One beam design serves three places in a welded battery rack: on the floor at the front, across the top at the front, and across the top at the back.

- Front: it fits between two end uprights, 40 x 40 mm, whose inner faces are 1275 mm apart.
- On the floor it carries two short uprights, 60 x 40 mm, 222.5 mm left and 137.5 mm right of the middle. Each presses down with up to 4.2 kN.
- That floor is 4 mm plate on cross members, which run from front to back 222.5 and 677.5 mm to each side of the middle.
- Cover panels begin 43 mm above the floor, and the beam must stay under them.
- At the top front it joins two 60 x 40 mm uprights, 222.5 mm to each side of the middle.
- At the top back it lies on four posts, 100 x 40 mm, centred 222.5 and 627.5 mm to each side.
- Dry indoor air. 1200 a year.

The same length works in all three places, so one saw setting makes every beam: 1275 mm, the clear width between the end uprights. On the back posts this still leaves 60 mm of seat at each end.

I choose square tube, 40 x 40 x 3 mm, in S235. It is as deep as the uprights, so the rack's face stays flat, and 40 mm fits under the panels at 43 mm. A closed section also resists twisting while the rack is welded and handled.

The floor beam passes its load to the cross members under the floor plate. The left short upright stands over one. The right one stands 85 mm short of the next, so the beam spans 445 mm there: 4.2 kN x 360 x 85 / 445 mm is 289 N m at most. With a section modulus of 4.66 cm3 that makes about 62 MPa, and S235 yields at 235 MPa. Under a short upright, two 3 mm walls, 60 mm long, take 4.2 kN: about 12 MPa. The upper beams mainly keep the uprights at their distance. Square saw cuts are all that the welds need, and the finished rack is powder coated as a whole.

The model, in build123d:

```python
"""Rack beam. Its left end is at x = 0, so the rack's middle is at x = 637.5."""

from build123d import *

def span(ends):
    return ends[1] - ends[0]


RACK_X = (9845, 11200)
RACK_TUBE = 40
RACK_WALL = 3
RACK_W = span(RACK_X)
RACK_INSIDE = RACK_W - 2 * RACK_TUBE
CUT = Mode.SUBTRACT


def side(x):
    """The plane at x for sketches in (y, z); it looks toward +x."""
    return Plane.YZ.offset(x)


def hollow(w, h, wall):
    """Section of a rectangular tube, one corner at the origin."""
    with BuildSketch() as section:
        with Locations((w / 2, h / 2)):
            RectangleRounded(w, h, 2 * wall)
            RectangleRounded(w - 2 * wall, h - 2 * wall, wall, mode=CUT)
    return section.sketch


d = RACK_TUBE
h = RACK_TUBE
wall = RACK_WALL
length = RACK_INSIDE

with BuildPart() as beam:
    extrude(side(0) * hollow(d, h, wall), length)

result = beam.part
```
